People lift the tail of a training vehicle by a cross bar behind its frame. I need the piece that ties each end of that bar to the frame.

Take the rear end of a frame rail, on its axis, as datum. The rail is 38.1 mm square steel tube with 3 mm corner radii. The bar is steel tube of 22.2 mm diameter. Its axis lies 47 mm behind the datum and 3.3 mm above it, and its ends are flush with the rails' outer faces.

The deck sheet passes 19 mm above the rail's axis. It turns down behind the bar with an inside radius of 22 mm, centred 44.7 mm behind the datum and 3 mm below it.

Lift: 700 N upward, possibly all near one end. Wet ground, road dirt. We need 400 a year.

The piece bridges 47 mm from rail end to bar and must slip under the deck's bend. Both neighbours end on one plane, the rail's outer face, so a flat plate does it: 4.76 mm S235, laser-cut, welded to both and powder coated with the frame.

The rear end is a 14 mm radius round the bar's axis. That leaves a ledge of 2.9 mm round the bar for its weld, closes the tube's end, and passes the deck's bend by 1.3 mm. A 15 mm radius would pass it by only 0.3 mm: paint on both takes about half of that, and a welded frame and a bent sheet stray by more than the rest, so some decks would touch. At 14 mm the paint leaves more than 1 mm for them to stray.

Forward, the plate laps the rail by 40 mm. It is about 30 mm high there and stays at least 2.9 mm inside the rail's edges. The rail's corner radii take 3 mm of that, so at the top the flat ledge shrinks from 1 mm at the front to nothing at the rail's end, and the weld there runs onto the round. The two upright welds, along the plate's front edge and across the rail's end, sit on flat metal and can carry the lift alone: the rear one sees 700 x 87 / 40 = 1.5 kN, which is 31 MPa over 29 mm with a throat of 1.7 mm.

With all 700 N on one lug, the section at the rail's end sees 700 x 47 = 33 N m. Over 674 mm³ that is 49 MPa, low for S235.

The part in build123d (millimetres):

```python
"""Grip lug.

Its origin is on the bar's axis, in the middle of the plate's thickness; X points forward, Z up.
The datum at the rail's end lies at X = 47, Z = -3.3.
DECK_Z, RAIL_FROM and GRIP_AT are places on the vehicle, measured from its rear axle and the floor.
"""

import math
from build123d import *

COVER = 2.28
PLATE = 4.76
BOX = 38.1
DECK_Z = 484
FRAME_TOP = DECK_Z - COVER
FRAME_Z = FRAME_TOP - BOX / 2
RAIL_FROM = -243
GRIP_AT = (-290, 466)
GRIP_LUG_R = 14  # passes the deck's bend by 1.3
GRIP_LAP = 40


def polar(r, degrees):
    return r * math.cos(math.radians(degrees)), r * math.sin(math.radians(degrees))


reach, middle, half = RAIL_FROM + GRIP_LAP - GRIP_AT[0], FRAME_Z - GRIP_AT[1], BOX / 2 - 4
with BuildPart() as lug:
    with BuildSketch(Plane.XZ):
        Circle(GRIP_LUG_R)
        Polygon(polar(GRIP_LUG_R, -93), (reach, middle - half), (reach, middle + half), polar(GRIP_LUG_R, 87), align=None)
    extrude(amount=PLATE / 2, both=True)

result = lug.part
```
